Design the piece that joins a platform leg's pin to its swivel bearings. Heights are from the joint's mounting face.

Two bearings with a 20 mm bore sit from z = 2 to 26; their inner rings are 27 mm across at the rim. An M20 × 1 locknut, 9.5 long, clamps them from below, and the space under it ends at z = −10. Above, a shim with a 30 mm hole lies on the outer rings up to z = 26.5, and the shaft passes a cover with a 34.6 mm hole up to z = 32.

The pin's axis is level, at z = 63. The 18 mm pin runs in a bush 22 mm outside and 22 long, which this piece holds. The leg's fork has a 22.3 mm slot, 22 deep beyond the pin; its cheeks sweep 25 mm round the pin.

Load: 5.9 kN, either way, up to 30° from upright. Dry hall, 480 a year.

The hard place is the stem where it leaves the bearings. At 30° the side force is 2,940 N, 37 mm higher up: 109 N m on a 20 mm section gives 139 MPa, and the force along the stem adds 16. That asks for 42CrMo4, quenched and tempered. The corner under the shoulder lies right at this place, and if it were sharp, a load that swings both ways could crack the stem there: even with the 0.2 mm radius of a fine tool, the stress would peak near 3.1 × 155 = 480 MPa, more than the steel's fatigue limit. So that corner has a 0.5 mm fillet, which clears the bearing's own 0.6 mm corner; the stress then peaks near 2.5 × 155 = 390 MPa, about half of the steel's yield. Under a load that swings, though, the fatigue limit counts: about 0.5 × 1,000 × 0.9 = 450 MPa at this size, and only where the steel is polished and bare. That leaves 15%, so the fillet must be polished and the stem kept free of plating. The journal is turned and threaded, the eye is milled, and the piece is plated from the shoulder up.

A 26 mm shoulder bears on the inner ring only, and its 1 mm height keeps the head 0.5 mm above the shim. The head is 34 mm in diameter, 0.3 mm clear of the cover all round.

From z = 34 upward two flats bring the eye to 21 mm, so the 22 mm bush stands out on both sides and takes the rubbing. The flats begin 29 mm below the pin, 4 mm clear of the sweeping cheeks. The end is rounded to 18 mm radius, 4 mm short of the slot's bottom.

The eye's upper edge is chamfered to find the fork, the bush's bore has chamfers at both mouths, and a relief groove ends the thread.

The model, in CadQuery:

```python
"""Swivel eye."""

import cadquery as cq

LEAD_IN, EDGE = 0.5, 1  # chamfers at the bush's bore, and on the edge that enters the fork
PIVOT_H = 63
SWIVEL_BORE = 20
SWIVEL_W = 12
SWIVEL_Z = 2
SWIVEL_NUT_H = 9.5
SWIVEL_TOP = SWIVEL_Z + 2 * SWIVEL_W
EYE_D, EYE_R, EYE_T, EYE_FLATS, EYE_SHOULDER = 34, 18, 21, 34, 26
EYE_END = SWIVEL_Z - SWIVEL_NUT_H - 1
EYE_FILLET = 0.5  # under the shoulder, clear of the bearing's 0.6 mm corner; polished, not plated
BUSH_D = 22


def half_section(*points):
    """The half section of a round piece, from (diameter, z) corners."""
    return cq.Workplane("XZ").polyline([(d / 2, z) for d, z in points]).close()


EYE_STEM = [(SWIVEL_BORE - 1.6, EYE_END), (SWIVEL_BORE, EYE_END + 0.8), (SWIVEL_BORE, SWIVEL_TOP), (EYE_SHOULDER, SWIVEL_TOP), (EYE_SHOULDER, SWIVEL_TOP + 1),
            (EYE_D, SWIVEL_TOP + 1)]
EYE_RELIEF = (SWIVEL_BORE - 1.6, SWIVEL_Z + 0.5, 2)  # diameter, from, width

# The turned blank, a little long: the eye's rounding trims its top
blank_top = PIVOT_H + EYE_R + 1
part = half_section((0, EYE_END), *EYE_STEM, (EYE_D, blank_top), (0, blank_top)).revolve(360, (0, 0), (0, 1))
under_shoulder = cq.selectors.BoxSelector(
    (-SWIVEL_BORE / 2 - 1, -SWIVEL_BORE / 2 - 1, SWIVEL_TOP - 0.1),
    (SWIVEL_BORE / 2 + 1, SWIVEL_BORE / 2 + 1, SWIVEL_TOP + 0.1),
    boundingbox=True,
)
part = part.edges(under_shoulder).fillet(EYE_FILLET)

relief_d, relief_z, relief_w = EYE_RELIEF
relief = (
    cq.Workplane("XY", origin=(0, 0, relief_z))
    .circle(EYE_SHOULDER / 2)
    .circle(relief_d / 2)
    .extrude(relief_w)
)
part = part.cut(relief)  # ends the M20x1 thread

flats = (
    cq.Workplane("XY", origin=(0, 0, EYE_FLATS))
    .pushPoints([(0, s * (EYE_T + EYE_D) / 2) for s in (-1, 1)])
    .rect(2 * EYE_D, EYE_D)
    .extrude(PIVOT_H)
)
part = part.cut(flats)

pivot = cq.Workplane("XZ", origin=(0, 0, PIVOT_H))
rounding = (
    pivot.moveTo(-EYE_R, 0)
    .threePointArc((0, EYE_R), (EYE_R, 0))
    .lineTo(EYE_D, 0)
    .lineTo(EYE_D, 2 * EYE_R)
    .lineTo(-EYE_D, 2 * EYE_R)
    .lineTo(-EYE_D, 0)
    .close()
    .extrude(EYE_D, both=True)
)
bore = pivot.circle(BUSH_D / 2).extrude(EYE_D, both=True)
part = part.cut(rounding).cut(bore)

bore_mouths = cq.selectors.BoxSelector(
    (-BUSH_D / 2 - 1, -EYE_T / 2 - 1, PIVOT_H - BUSH_D / 2 - 1),
    (BUSH_D / 2 + 1, EYE_T / 2 + 1, PIVOT_H + BUSH_D / 2 + 1),
    boundingbox=True,
)
part = part.edges("%CIRCLE").edges(bore_mouths).chamfer(LEAD_IN)

# leads the eye into its fork
fork_lead = (
    cq.Workplane("XY", origin=(0, 0, PIVOT_H))
    .polyline([
        (2 * EDGE - EYE_R, EYE_T / 2 + EDGE),
        (-EDGE - EYE_R, EYE_T / 2 + EDGE),
        (-EDGE - EYE_R, EYE_T / 2 - 2 * EDGE),
    ])
    .close()
    .revolve(180, (0, 0), (0, 1))
)
part = part.cut(fork_lead).cut(fork_lead.mirror("XZ"))

result = part
```
